- One of three free-running propellers on a garden weather vane, so 9,000 a year.
- Datum: the rear shoulder of its hub, 14 mm across. Behind the shoulder the hub has an 8 mm skirt, which is spread over the propeller once that is on.
- The engine's front edge lies 4.2 mm behind the shoulder and reaches 11 mm from the axis. Keep 3 mm clear of it.
- Diameter: 70 to 90 mm.
- It must start in a 3 m/s breeze against a bearing drag of up to 0.04 N mm.
- It sits ahead of the vane's swivel, where side force turns the nose away from the wind; keep that force small.
- A gale pushes on it with 1 N.
- Rain and frost.

At 9,000 a year a blanking tool and a small press die pay off, so the propeller is one piece of 0.6 mm stainless 304. It is blanked flat, all six blades are twisted together, and it needs no paint.

The middle is a hexagon, 20 mm across flats, with an 8.1 mm hole for the skirt. It stays flat, so its rear face keeps 3.6 mm from the engine. Between the blades the roots are rounded to R3. Each blade then has a neck, 5.5 mm wide at its root, which takes the whole twist between 10 and 17 mm radius. Beyond it the paddle widens toward the tip, at 79 mm diameter.

I twist the blades 15°. A coarser pitch starts more easily but adds side force. I expect about 0.11 N mm at 3 m/s, to be tested.

In the gale the push alone bends a neck with (1/6) × 20 / 0.33 = 10 MPa. The spin adds a pull: at 10,000 rpm, or 1,047 rad/s, a blade of 2 g centred 27 mm out pulls with 0.002 × 1,047² × 0.027 = 59 N, which is 59 / (5.5 × 0.6) = 18 MPa more. This grows with the square of the speed, so the speed in a gale must be measured before the neck is passed.

CAD program (FreeCAD, mm):

```python
"""Propeller. z runs forward from mid-sheet; the hub's shoulder bears on the front face, at z = 0.3."""

import FreeCAD as App
import Part
from FreeCAD import Vector
from math import cos, radians, sin, tan

BLADES, BLADE_T = 6, 0.6
PITCH = 15  # a fine twist keeps the side force ahead of the swivel small
NECK_AT, ROOT_R, TWIST_TO, PADDLE_W = 10, 3, 17, 8.6
PADDLE = [(37, 13.5, 6.5), (40, 0, 25)]
NECK_W = 2 * (NECK_AT * tan(radians(180 / BLADES)) - ROOT_R)
SKIRT_D = 8
PROPELLER_HOLE = SKIRT_D + 0.1


def propeller_disc():
    corner_r = NECK_AT / cos(radians(180 / BLADES))
    angles = [radians((i + 0.5) * 360 / BLADES) for i in range(BLADES)]
    corners = [Vector(corner_r * cos(a), corner_r * sin(a), -BLADE_T / 2) for a in angles]
    disc = Part.Face(Part.makePolygon([*corners, corners[0]])).extrude(Vector(0, 0, BLADE_T))
    hole = Part.makeCylinder(PROPELLER_HOLE / 2, 2 * BLADE_T, Vector(0, 0, -BLADE_T))
    roots = [Part.makeCylinder(ROOT_R, 2 * BLADE_T, Vector(c.x, c.y, -BLADE_T)) for c in corners]
    return disc.cut([hole, *roots])


def corner_arc(before, corner, after, radius):
    """Start, middle and end of the arc that rounds a corner."""
    a, b = (before - corner).normalize(), (after - corner).normalize()
    half = a.getAngle(b) / 2
    middle = corner + (a + b).normalize() * (radius / sin(half) - radius)
    return corner + a * (radius / tan(half)), middle, corner + b * (radius / tan(half))


def paddle():
    (side_r, side_w, side_corner), (tip_r, tip_w, tip_corner) = PADDLE
    points = [
        Vector(TWIST_TO, -PADDLE_W / 2, 0),
        Vector(side_r, -side_w, 0),
        Vector(tip_r, tip_w, 0),
        Vector(side_r, side_w, 0),
        Vector(TWIST_TO, PADDLE_W / 2, 0),
    ]
    radii = [side_corner, tip_corner, side_corner]
    outline, last = [], points[0]
    for before, corner, after, radius in zip(points, points[1:], points[2:], radii):
        start, middle, end = corner_arc(before, corner, after, radius)
        outline += [Part.LineSegment(last, start), Part.Arc(start, middle, end)]
        last = end
    outline += [Part.LineSegment(last, points[-1]), Part.LineSegment(points[-1], points[0])]
    return Part.Face(Part.Wire([curve.toShape() for curve in outline]))


def neck_sections():
    """Radius, width and twist along a blade's neck."""
    return [(NECK_AT + (TWIST_TO - NECK_AT) * s, NECK_W + (PADDLE_W - NECK_W) * s**2, PITCH * s) for s in (0, 0.5, 1)]


# The blades' rims are drawn along the axis; twisted after blanking, the real ones stand square to the sheet
sections = []
for r, width, twist in neck_sections():
    y, z, skin = width / 2 * cos(radians(twist)), width / 2 * sin(radians(twist)), BLADE_T / 2 / cos(radians(twist))
    corners = [
        Vector(r, -y, z - skin),
        Vector(r, y, -z - skin),
        Vector(r, y, skin - z),
        Vector(r, -y, z + skin),
    ]
    sections.append(Part.makePolygon([*corners, corners[0]]))
neck = Part.makeLoft(sections, True, False, False, 8)
paddle_face = paddle()
paddle_face.Placement = App.Placement(Vector(0, 0, -skin), App.Rotation(Vector(1, 0, 0), -PITCH))
paddle_solid = paddle_face.extrude(Vector(0, 0, 2 * skin))
blade = neck.fuse(paddle_solid)

propeller = propeller_disc()
for i in range(BLADES):
    propeller = propeller.fuse(blade.rotated(Vector(0, 0, 0), Vector(0, 0, 1), i * 360 / BLADES))

result = propeller.removeSplitter()
Part.show(result)
```
